A coil spring presses the embossing arm of a bag sealer down, and between it and the M8 adjusting screw above we need a piece that takes the turning screw's thrust: 32 N as set, 85 N with the screw 9 mm lower. Measured up from the arm's spring floor as set, the screw's tip stands at 26.7 mm and the spring (12 mm outside, 9.2 mm inside, 1.4 mm wire, solid at about 10.5 mm) should end at 23.7 mm; a peg on the arm stands 2 mm up inside the spring, and the arm's pivot lies 47 mm to one side and 8 mm below the floor. When something thick lifts the arm, this piece must stop it at 12 degrees, where the peg's edge has risen to 12.3 mm, 0.6 mm off the spring's axis; 3,000 a year, for dry rooms.

The piece has three jobs: follow the screw, centre the spring and stop the arm. All its faces are round, so it is turned from 14 mm free-cutting steel bar, 17.4 mm long.

A cup on top, 8.2 mm wide and 3 mm deep, holds the M8 tip loosely, so the screw can turn without winding the spring. The 3 mm floor under it fills the distance between screw and spring. Below, a pilot of 8.6 mm enters the spring with 0.3 mm all round, and the 14 mm shoulder covers the whole coil.

A 5 mm stem runs on down inside the spring to 12.3 mm above the arm's floor. The rising peg meets it at 12 degrees, with the spring still about 14 mm long, so the coils never close. With the screw 9 mm lower, the stem's end is at 3.3 mm and still clears the resting peg by 1.3 mm.

The model, in FreeCAD:

```python
"""Spring seat. z = 0 is the shoulder that lies on the spring, 23.7 mm above the arm's spring floor as set.

SEAM_Z, PRESS_KNOB_Z and the heights worked out from them count from the bench under the sealer.
"""

import math
import FreeCAD as App
import Part
from FreeCAD import Vector

LEAD_IN = 0.5
SEAM_Z = 201
WHEEL_D = 49
BAND_T = 0.2
WHEEL_RISE = WHEEL_D / 2 + BAND_T
BACKING = (-146, SEAM_Z - WHEEL_RISE)
EMBOSSER = (BACKING[0], BACKING[1] + WHEEL_D)
ARM_L = 29
ARM_SWING = 12
ARM_R = 8
ARM_PEG = 2
PIVOT = (EMBOSSER[0] + ARM_L, EMBOSSER[1])
PRESS_X = -164
PRESS_KNOB_Z = 285
PRESS_STUD = 25
PRESS_CUP = 3
PRESS_CUP_D = 14
PRESS_CUP_BORE = 8.2
PRESS_PILOT_D = 8.6
PRESS_STEM_D = 5
ARM_PEG_D = 8.6
PRESS_SEAT_Z = PRESS_KNOB_Z - PRESS_STUD - PRESS_CUP
PEG_EDGE = (PIVOT[0] - PRESS_X + ARM_PEG_D / 2 - LEAD_IN, ARM_R + ARM_PEG)
PRESS_STEM_Z = PIVOT[1] + PEG_EDGE[0] * math.sin(math.radians(ARM_SWING)) + PEG_EDGE[1] * math.cos(math.radians(ARM_SWING))  # the lifted arm's peg meets the stem


def cylinder(d, start, end):
    """A cylinder on the z axis from start up to end."""
    return Part.makeCylinder(d / 2, end - start, Vector(0, 0, start))


start = round(PRESS_STEM_Z - PRESS_SEAT_Z, 1)
end = 2 * PRESS_CUP
edge = 0.4

stem = cylinder(PRESS_STEM_D, start, -ARM_PEG)
pilot = cylinder(PRESS_PILOT_D, -ARM_PEG, 0)
cup = cylinder(PRESS_CUP_D, 0, end)
part = stem.multiFuse([pilot, cup]).removeSplitter()

# both ends chamfered
rims = [e for e in part.Edges if min(abs(e.CenterOfMass.z - z) for z in (start, end)) < 1e-5]
part = part.makeChamfer(edge, rims)

part = part.cut(cylinder(PRESS_CUP_BORE, PRESS_CUP, end))

result = part
Part.show(result)
```
